- Closes one eye of a universal joint and holds the taper roller bearing's outer ring in it.
- Distances from the joint's centre: the ring's back is at 90 mm, a shim of 50 × 62 mm and nominally 1 mm thick lies on it, and the ear's outer face is at 96 mm.
- The eye is 62 H7. The ear is rounded to a 45 mm radius and has four M6 threads on a 76 mm circle.
- The trunnion ends at 89 mm. With the cover on, a dial gauge must reach it to read the end play; an M30 × 1.5 taper plug then seals the opening.
- Outward push: up to 18 kN. Grease inside, dust outside.
- 288 a year.

The cover has to seat on the ear and press on the shim at once. Its nose is 5 mm long, exactly the distance from the ear's face to the nominal shim, so the shim's thickness alone sets the bearing's preload. The nose is 61.88 mm in diameter and slides into the eye.

The flange is 90 mm across, like the ear, and 6 mm thick. The push bends it between the nose's edge and the screws, over 7 mm: 18,000 × 7 / (π × 62 × 6² / 6) = 108 MPa. C45 carries that. Each screw takes 4.5 kN.

The M30 × 1.5 thread in the middle gives the gauge its way in. A relief 50 mm wide and 1.5 mm deep keeps the nose's contact on the shim's ring.

All of it is round except the four 6.6 mm holes. Turning and parting off solid bar, then drilling in a jig, suits 288 a year. Hollow bar of this diameter usually starts at a 50 mm bore, too wide for the M30 thread.

CAD program (CadQuery, mm):

```python
"""Bearing cover. Its flange is screwed tight to the ear, and its nose presses on shim and cup.
z = 0 is the nose's end, 91 mm from the joint's centre; z points outward."""

import cadquery as cq

CLEAR = {4: 4.5, 5: 5.5, 6: 6.6, 10: 11, 12: 13.5, 16: 17.5, 20: 22}  # ISO 273 clearance holes
FIT = 0.12
EAR_OUT = 96
EAR_R = 45
EYE = 62
JOINT_BEARING_T = 18
SHOULDER = 72
CUP_BACK, SHIM = SHOULDER + JOINT_BEARING_T, (EYE - 0.2, 50, 1)  # DIN 988 50 x 62, chosen for the bearings' preload
COVER_AT, COVER_FACE, COVER_RELIEF, COVER_EDGE = CUP_BACK + SHIM[2], EAR_OUT + 6, (50, 1.5), 0.5
COVER_PCD = 76
EYE_PLUG = (30, 12, 17, 7)

COVER_T = COVER_FACE - COVER_AT
NOSE_T = EAR_OUT - COVER_AT

flange = (
    cq.Workplane("XY", origin=(0, 0, NOSE_T))
    .circle(EAR_R)
    .extrude(COVER_T - NOSE_T)
    .edges("%CIRCLE")
    .chamfer(COVER_EDGE)
)
nose = (
    cq.Workplane("XY")
    .circle((EYE - FIT) / 2)
    .extrude(NOSE_T)
    .cut(cq.Workplane("XY").circle(COVER_RELIEF[0] / 2).extrude(COVER_RELIEF[1]))
    .faces("<Z")
    .edges()
    .chamfer(COVER_EDGE)
)

cover = (
    flange.union(nose)
    .faces(">Z")
    .workplane(origin=(0, 0, 0))
    .hole(EYE_PLUG[0])  # M30 x 1.5
    .faces(">Z")
    .workplane(origin=(0, 0, 0))
    .polarArray(COVER_PCD / 2, 45, 360, 4)
    .hole(CLEAR[6])
)

result = cover
```
